A driven rotary table of 210 mm centre height swings work at 250 mm radius over a base plate. This piece lifts its axis to 280 mm above the base.

Datum: the base's top face, below the axis, in the plane of the table's front face. X runs rearward, Y across.

- Base: M16 threads at X 15 and 70, Y ±130. Two 12 mm dowels stand 15 high at X 45, Y ±80.
- Table foot: X −30 to 125, Y ±180. Its M12 screws enter up to 20 deep at X −15, Y ±163 and X 114, Y ±100.
- Two 18 h7 keys on Y 0 project 5 from the foot and align the table along X.
- Torque about the axis: 2,400 Nm.
- It must lift off its dowels, and be carried by a hoist.
- Coolant and chips all day.
- 50 a year.

The height follows from the two centre heights: 280 − 210 = 70 mm. A solid S355 plate, 155 × 360, carries the whole foot. Every feature is milled from the top or the underside, so 50 a year need no pattern or welding jig. Both faces are ground, because the axis takes its height and level from them.

The M16 heads sit in counterbores 24 deep, 8 below the top, so the table lies flat over them. The torque pulls each screw on one side with 2,400 / (0.26 × 2) = 4.6 kN, or 29 MPa on 157 mm².

The keyway is 6 deep for keys that project 5, so the foot rests on the ground face and not on its keys. The dowel holes are 12.03 wide, a slip fit, and 17 deep, so the pins cannot bottom.

The plate weighs about 30 kg (3.8 dm³ × 7.85). It therefore has two M12 threads for eye bolts, and a 6 mm high slot under each end for a pry bar.

CAD program (OpenSCAD, mm):

```openscad
// Table riser.

$fn = 96;
eps = 0.01;

// M12 threads
PITCH = 1.75;
TAP_DRILL = 10.2;
// M16 cap screws
CLEARANCE = 17.5;
COUNTERBORE = 26;
DOWEL_PLAY = 0.03;  // dowels in blind holes are tight in one piece, and a slip fit in the one that lifts off
RISER_H = 70;
KEY_W = 18;
KEYWAY_DEPTH = 5;
TABLE_RISER_SCREWS = [for (x = [15, 70], y = [-130, 130]) [x, y]];
TABLE_RISER_DOWELS = [for (y = [-80, 80]) [45, y]];
RISER_SCREW_SINK = 24;
RISER_DOWEL_D = 12;
RISER_DOWEL_L = 30;
PRY_SLOT_X = 62;
PRY_SLOT = [36, 14];
PRY_SLOT_H = 6;
RISER_KEYWAY_DEPTH = KEYWAY_DEPTH + 1;
HOUSING_T = 125;
HOUSING_HALF = 180;
TOE_L = 30;
NICHE_Y = 100;
TOE_BOLTS = [for (y = [-163, 163]) [-TOE_L / 2, y]];
HEEL_BOLTS = [for (y = [-NICHE_Y, NICHE_Y]) [114, y]];
CHAMFER = 3;

// Holes down from the top face.
module holes(places, d, depth) {
    for (p = places)
        translate([p[0], p[1], RISER_H - depth])
            cylinder(d = d, h = depth + eps);
}

// Blind threads, drilled three pitches deeper.
module tapped(places, d, depth) {
    holes(places, d, depth);
    holes(places, TAP_DRILL, depth + round(3 * PITCH));
}

module counterbored(places, through, sink) {
    holes(places, CLEARANCE, through);
    holes(places, COUNTERBORE, sink);
}

// A block with its upright edges chamfered.
module chamfered_block(xs, width, h, c) {
    length = xs[1] - xs[0];
    translate([xs[0], -width / 2, 0])
        linear_extrude(h)
            hull() {
                translate([c, 0]) square([length - 2 * c, width]);
                translate([0, c]) square([length, width - 2 * c]);
            }
}

module riser(xs, width, screws, dowels) {
    difference() {
        chamfered_block(xs, width, RISER_H, CHAMFER);
        translate([xs[0] - eps, -KEY_W / 2, RISER_H - RISER_KEYWAY_DEPTH])
            cube([xs[1] - xs[0] + 2 * eps, KEY_W, RISER_KEYWAY_DEPTH + eps]);  // 18 H7
        counterbored(screws, RISER_H + eps, RISER_SCREW_SINK);
        for (p = dowels)
            translate([p[0], p[1], -eps])
                cylinder(d = RISER_DOWEL_D + DOWEL_PLAY, h = RISER_DOWEL_L / 2 + 2 + eps);
        tapped(dowels, 12, 22);  // for eye bolts
    }
}

module pry_slot() {
    translate([0, 0, -eps])
        linear_extrude(PRY_SLOT_H + eps)
            hull()
                for (s = [-1, 1])
                    translate([0, s * (PRY_SLOT[0] - PRY_SLOT[1]) / 2])
                        circle(d = PRY_SLOT[1]);
}

difference() {
    riser([-TOE_L, HOUSING_T], 2 * HOUSING_HALF, TABLE_RISER_SCREWS, TABLE_RISER_DOWELS);
    for (y = [-HOUSING_HALF, HOUSING_HALF])
        translate([PRY_SLOT_X, y, 0])
            pry_slot();
    tapped(concat(TOE_BOLTS, HEEL_BOLTS), 12, 24);
}
```
